The end wheels of a robot's tracks turn on shafts that stick out from the hull, and this part ties each shaft's outer end back to the hull. Take the wheel's axis as datum. The shaft's support has an M6 thread on the axis. Three M5 threads lie 51 mm from it towards the hull's middle, at 3 mm below, 12.5 mm above and 28 mm above the axis. All four end in one plane, parallel to the hull's wall. The part lies inside the track's loop, which passes 38 mm from the axis round the end and above. It bears up to 230 N at the axis, in the part's own plane. It serves both ends and both sides, so 400 are needed a year, and it comes off whenever a wheel is serviced.

All four fixing points share a plane, so a flat plate does the job. I cut it by laser from 4 mm 5052-H32 sheet, with no bends and no tool to pay for. Plain through holes, 6.6 mm at the axis and 5.5 mm for the other three, leave it without a front or back. One blank therefore fits left and right, front and rear.

The plate is L-shaped. An arm 32 mm high runs from the axis, where it ends in a 16 mm radius, to an upright 28 mm wide that takes the three screws. The upright stops 36 mm above the axis, 2 mm under the track.

If the whole 230 N stood across the arm, the section where the upright begins would see 230 × 37 / 683 = 12 MPa. Strength is ample in the plane. Out of its plane a 4 mm plate is soft, so the bearing at the shaft's end must tolerate some lean.

CAD program (build123d, mm):

```python
"""End bracket."""

from build123d import *

CLEAR = {3: 3.4, 4: 4.5, 5: 5.5, 6: 6.6, 8: 9}  # clearance holes
BRACKET_T = 4
BRACKET_R = 16
BRACKET_L = 65
BRACKET_TOP = 36
BRACKET_LEG = 28
POST_X, BRACKET_SCREWS_Z = 51, (-3, 12.5, 28)

leg = BRACKET_L - BRACKET_LEG
with BuildPart() as bracket:
    with BuildSketch() as plate:
        Polygon((0, -BRACKET_R), (BRACKET_L, -BRACKET_R), (BRACKET_L, BRACKET_TOP), (leg, BRACKET_TOP), (leg, BRACKET_R), (0, BRACKET_R), align=None)
        fillet(plate.vertices().filter_by(lambda v: v.X > 0), 2)
        Circle(BRACKET_R)
    extrude(amount=BRACKET_T)
    Hole(CLEAR[6] / 2)
    with Locations(*[(POST_X, z) for z in BRACKET_SCREWS_Z]):
        Hole(CLEAR[5] / 2)

result = bracket.part
```
